This part carries a clear plastic bowl under each of a compressed-air unit's two bodies, shows its level from the front and holds large fragments if it bursts. Below the body's bayonet ledge (46 mm bore, 50 mm race 2 mm high, four notches 16.5 mm wide, 45° to lock), the 40.3 mm bowl has two nibs, 8 mm wide, whose tops lie 10.5 mm down at 21.8 mm radius, and a 10° conical floor that meets its 17 mm boss 76.3 mm down; on the front a latch slides down 6.5 mm on keys 1.6 mm wide, 16.2 mm over their outer faces and 4.5 to 24 mm down, and its 3.2 mm spring stands 20 mm down. The 43 mm seal pushes with 1,450 N at 1.0 MPa and 2,180 N at proof, in damp air at 5 to 60 °C; make 200,000 a year.

The guard has to carry 1,450 N on a narrow ledge and still leave the bowl visible. I draw it from 1.2 mm DC01 steel. A cup 78.7 mm deep and 45 mm across is too deep for one draw, so it takes four; then it is trimmed, pierced and painted against rust.

The flange is trimmed to four lugs, 16 mm wide and 49.2 mm across, which pass the notches. The ledge meets them about 1.3 mm outside the wall, so they bend at 1,450 × 1.3 / (64 × 1.2² / 6) = 123 MPa, and 184 MPa at proof.

The floor follows the bowl's 10° cone and backs it; a 17.6 mm hole passes the boss. Four windows, 9.5 × 50 mm, stand on the diagonals, so two face the viewer, and the bowl's nibs catch under their top edges. Two front slots, 2.5 × 27.3 mm, guide the latch and end its travel. The slot between them has shoulders for the spring.

The model, in CadQuery:

```python
"""Guard. Origin on its axis, 23.5 mm above the body's ledge, on which the lugs rest; z points up and the front faces -Y."""

from math import radians, tan
import cadquery as cq

BODY = 53
LEDGE_Z = -23.5
GUARD_D, GUARD_FOOT_D, GUARD_T, GUARD_Z, GUARD_R, GUARD_HOLE = 45, 43.2, 1.2, -101, 10, 17.6
LUG_D, LUG_W, TWIST, DISH = 49.2, 16, 45, 10
WINDOW_W, WINDOW_TOP, WINDOW_Z, WINDOW_POINT, WINDOW_ANGLES = 9.5, -33.5, -83.5, 2.5, (45, 135)
LATCH_Z = -47.5
LATCH_TRAVEL = 6.5
SLOT_X, SLOT_W, LEG_TOP, TAPER_Z = 7, 2.5, -28, -56
COIL_TOP = -28
COIL_Z = -43.5
COIL_SEAT = 2


def slope(height, degrees):
    return height * tan(radians(degrees))


def outline(points):
    """A sketch through corners (u, v), or (u, v, radius) where they are rounded."""
    corners = [p[:2] for p in points]
    sketch = cq.Sketch().polygon([*corners, corners[0]])
    for u, v, radius in (p for p in points if len(p) == 3):
        sketch = sketch.vertices(cq.selectors.NearestToPointSelector((u, v, 0))).fillet(radius).reset()
    return sketch


def mirrored(half):
    """The corners of a shape that is symmetric about its v axis."""
    return [*half, *[(-u, *rest) for u, *rest in reversed(half) if u]]


SIDES = (1, -1)


def guard_wall(flange_r):
    """Outside and inside of the drawn cup, each from the hole in its dished floor to the flange."""
    r, eye, foot, t = GUARD_D / 2, GUARD_HOLE / 2, GUARD_FOOT_D / 2 - 0.2, GUARD_T
    outside = [(eye, GUARD_Z), (foot, GUARD_Z + slope(foot - eye, DISH), GUARD_R), (r, TAPER_Z), (r, LEDGE_Z, 0.5), (flange_r, LEDGE_Z)]
    inside = [(eye, GUARD_Z + t), (foot - t, GUARD_Z + t + slope(foot - t - eye, DISH), GUARD_R - t), (r - t, TAPER_Z),
              (r - t, LEDGE_Z + t, 0.5 + t), (flange_r, LEDGE_Z + t)]
    return outside, inside


WINDOW = mirrored([(0, WINDOW_Z, 1.5), (WINDOW_W / 2, WINDOW_Z + WINDOW_POINT, 1.5), (WINDOW_W / 2, WINDOW_TOP, 1.5)])
SPRING_SLOT = mirrored([(1.1, COIL_Z - LATCH_TRAVEL - 1, 1), (1.1, COIL_Z), (1.9, COIL_Z, 0.2), (1.9, COIL_TOP + COIL_SEAT + 0.5, 0.6)])
LEG_SLOT = mirrored([(SLOT_W / 2, LATCH_Z - LATCH_TRAVEL - 0.65, 1.2), (SLOT_W / 2, LEG_TOP + 0.65, 1.2)])
LATCH_SLOTS = [SPRING_SLOT, *[[(x + i * SLOT_X, z, r) for x, z, r in LEG_SLOT] for i in SIDES]]

outside, inside = guard_wall(LUG_D / 2)
part = cq.Workplane("XZ").placeSketch(outline([*outside, *inside[::-1]])).revolve(360, (0, 0), (0, 1))

# the flange is trimmed to four lugs
lugs = cq.Sketch().circle(GUARD_D / 2 + 0.25)
for angle in (TWIST, -TWIST):
    lugs = lugs.rect(BODY, LUG_W, angle=angle)
part = part.intersect(cq.Workplane("XY").placeSketch(lugs.clean()).extrude(GUARD_Z - 1))

window = cq.Workplane("XZ").placeSketch(outline(WINDOW)).extrude(GUARD_D, both=True)
for angle in WINDOW_ANGLES:
    part = part.cut(window.rotate((0, 0, 0), (0, 0, 1), angle))
for slot in LATCH_SLOTS:
    part = part.cut(cq.Workplane("XZ").placeSketch(outline(slot)).extrude(GUARD_D))

result = part
```
